On top of a tool spindle threaded M12 x 1, two equal nuts are needed. The first clamps the inner rings of a pair of ball bearings; the second locks a thin sensor vane down on the first. The upper inner ring is 14.9 mm across, and the outer ring, which stands still, begins at 15 mm. The vane must pass 0.4 to 0.7 mm above a switch whose face is 3.44 mm above the inner ring. The switch comes within 12 mm of the axis. There is room for a thin spanner from the side, and the forces are light: a 4 N tool and a 2 N touch. With two in each robot, 100 are made a year.

The switch sets the height. At 4 mm the nut puts the vane 0.56 mm above the switch's face, in the middle of what is allowed.

It is turned and tapped from 303 stainless steel. The lower 1 mm is a nose of 14.4 mm, which presses on the inner ring alone. Above it the body widens to 17 mm, clear of the standing outer ring and 3.5 mm short of the switch.

Two flats, 15 mm across, are milled into the top 1.5 mm for the spanner. The second nut goes on upside down, so its wide face lies on the vane and its nose points up. That lets one part do both jobs.

The part in CadQuery (millimetres):

```python
"""Ring nut. M12 x 1. Its nose bears on the bearing's inner ring alone."""

import cadquery as cq

B6801_BORE = 12
SPINDLE_NECK = 14
NUT_D = 17
NUT_H = 4
NUT_FLATS = 15

flats = (
    cq.Workplane("XY", origin=(0, 0, NUT_H - 1.5))
    .pushPoints([(0, -NUT_FLATS), (0, NUT_FLATS)])
    .rect(NUT_D, NUT_FLATS)
    .extrude(1.5)
)

nut = (
    cq.Workplane("XY")
    .circle((SPINDLE_NECK + 0.4) / 2)
    .extrude(1)
    .union(cq.Workplane("XY", origin=(0, 0, 1)).circle(NUT_D / 2).extrude(NUT_H - 1))
    .cut(flats)
    .cut(cq.Workplane("XY").circle(B6801_BORE / 2).extrude(NUT_H))
)

result = nut
```
